Nine slippers slide on the tilted swash face of our piston pump. On the suction side nothing but this plate keeps them from lifting, so it must hold every one down all the way round.

Datum: the centre of the ball guide, with the swash face 14 mm ahead of it.

- Slippers: flange 34 mm across, its back 9 mm ahead of the datum; cup 23 mm across. At 15° of tilt their centres wander between 56.8 and 60.4 mm from the axis, and about 1 mm round it.
- Ball guide: a sphere of 38.98 mm radius. It pushes the plate towards the swash face with 1,020 N and lets it tilt by 15°.
- Cradle arm: passes 78 mm from the axis.

The plate turns with the slippers at 1,800 rpm, in mineral oil. Life is 8,000 hours. Quantity: 1,200 a year.

The slippers wander on the swash face while the plate's holes stay on a circle, so each hole needs play without letting its flange escape. Holes of 27.5 mm on a 58.5 mm radius give a 23 mm cup 2.25 mm each way. With the cup against the side, the flange still overlaps the hole's edge by 17 - 13.75 - 2.25 = 1 mm.

The plate is 5 mm thick and 149.5 mm across, 3 mm clear of the cradle arm. Between the holes 12.5 mm of steel remains, outside them 2.5 mm.

A short nose at the centre carries the hollow spherical seat, 4.5 mm long. It reaches forward inside the ring of slippers and stops 0.5 mm short of the swash face. Behind the seat the bore opens as a cone, clear of the ball.

The part is turned, and its holes are milled. I chose 31CrMoV9 and nitriding because flanges and ball rub on it, and nitriding needs no quench that would warp a thin plate. The seat is lapped afterwards.

CAD program (build123d, mm):

```python
"""Retainer."""

from math import copysign, sqrt
from build123d import *

EDGE = 0.5
PISTONS = 9
SOLE = 14
SOLE_T = 5
RETAINER_D, RETAINER_T, RETAINER_HOLE, RETAINER_CIRCLE_R = 149.5, 5, 27.5, 58.5  # covers each flange all round, wherever its cup lies
GUIDE_R = 39


def outline(points, plane=Plane.XZ):
    """A face through the points; a third number is the radius of the arc that ends there, positive if clockwise."""
    with BuildSketch(plane) as sketch:
        with BuildLine():
            for a, b in zip(points, points[1:] + points[:1]):
                RadiusArc(a[:2], b[:2], copysign(max(abs(b[2]), (Vector(b[:2]) - Vector(a[:2])).length / 2), b[2])) if len(b) > 2 else Line(a[:2], b)
        make_face()
    return sketch.sketch


def leg(hypotenuse, side):
    return sqrt(hypotenuse**2 - side**2)


RETAINER_FRONT, RETAINER_BACK, RETAINER_NOSE = SOLE_T - SOLE, SOLE_T - SOLE + RETAINER_T, EDGE - SOLE
RETAINER_OUTSIDE = [(GUIDE_R + EDGE, RETAINER_NOSE), (GUIDE_R + EDGE, RETAINER_FRONT), (RETAINER_D / 2, RETAINER_FRONT), (RETAINER_D / 2, RETAINER_BACK)]
RETAINER_SEAT = [(GUIDE_R + 2, RETAINER_BACK), (leg(GUIDE_R, RETAINER_FRONT), RETAINER_FRONT), (leg(GUIDE_R, RETAINER_NOSE), RETAINER_NOSE, GUIDE_R)]

with BuildPart() as retainer:
    revolve(outline(RETAINER_OUTSIDE + RETAINER_SEAT))
    with BuildSketch():
        with PolarLocations(RETAINER_CIRCLE_R, PISTONS):
            Circle(RETAINER_HOLE / 2)
    extrude(amount=RETAINER_FRONT, mode=Mode.SUBTRACT)

result = retainer.part
```
